The worktop of a coffee robot station, wiped many times a day. Two robot arms rise through it from a steel frame below. Datum: midway between the arms on the top face, y to the back.

- Arm feet, Ø126, pass through at x ±440, y 0. They must not touch the sheet; a cover up to Ø190 hides each gap.
- A drain pan hangs at x 0, y 122. Its flange is 336 × 186 with square corners, level with the top face. A 396 × 200 frame lies over it on the worktop.
- A glass panel, 370 × 85 × 4 with fully round ends, lies flush at x 0, y −172.
- The frame below measures 1096 × 600 outside with its end plugs, centred at y 35, in 30 mm rails.
- It carries cups and a wiping hand, no arm load.
- At most 1250 × 700; 200 a year.

Coffee, milk and cleaner must not soak in at cut edges, which rules out faced board. Solid surface acrylic is the same all through, so a routed edge is a finished edge.

The sheet is 1120 × 630, 12 mm past the frame at the ends and 15 mm front and back, with R20 corners. At 12 mm thick it leaves 8 mm under the glass panel's 4 mm pocket. The pocket is 371 × 86, giving 0.5 mm for adhesive all round.

The arm holes are Ø132, so 3 mm of air keeps the arms' movements out of the sheet, and the covers still lap 29 mm over it.

The drain opening is 342 × 192, 3 mm clear of the pan's flange. Its R8 corners suit a stout cutter and still pass the flange's square corners by 0.9 mm. The drain frame bears on 27 mm of counter at each end but only 4 mm front and back, so it is bonded down.

The part in CadQuery (millimetres):

```python
"""Counter."""

import cadquery as cq

FOOT_D = 126
BASES_APART = 880
COUNTER_WIDE, COUNTER_FRONT, COUNTER_BACK, COUNTER_THICK, COUNTER_CORNER = 1120, -280, 350, 12, 20
DRAIN_Y = 122
PAN_WIDE = 306
PAN_DEEP = 156
PAN_FLANGE = 15
PAN_PLAY = 3
PANEL_Y, PANEL_WIDE, PANEL_DEEP, PANEL_THICK = -172, 370, 85, 4
MIDDLE_Y = (COUNTER_FRONT + COUNTER_BACK) / 2

counter = (
    cq.Workplane("XY", origin=(0, MIDDLE_Y, 0))
    .rect(COUNTER_WIDE, COUNTER_BACK - COUNTER_FRONT)
    .extrude(-COUNTER_THICK)
    .edges("|Z")
    .fillet(COUNTER_CORNER)
)

pan_opening = (
    cq.Workplane("XY", origin=(0, DRAIN_Y, 0))
    .rect(PAN_WIDE + 2 * (PAN_FLANGE + PAN_PLAY), PAN_DEEP + 2 * (PAN_FLANGE + PAN_PLAY))
    .extrude(-COUNTER_THICK)
    .edges("|Z")
    .fillet(8)
)

foot_holes = (
    cq.Workplane("XY")
    .pushPoints([(-BASES_APART / 2, 0), (BASES_APART / 2, 0)])
    .circle(FOOT_D / 2 + 3)
    .extrude(-COUNTER_THICK)
)

panel_recess = (
    cq.Workplane("XY", origin=(0, PANEL_Y, 0))
    .slot2D(PANEL_WIDE + 1, PANEL_DEEP + 1)
    .extrude(-PANEL_THICK)
)

result = counter.cut(pan_opening).cut(foot_holes).cut(panel_recess)
```
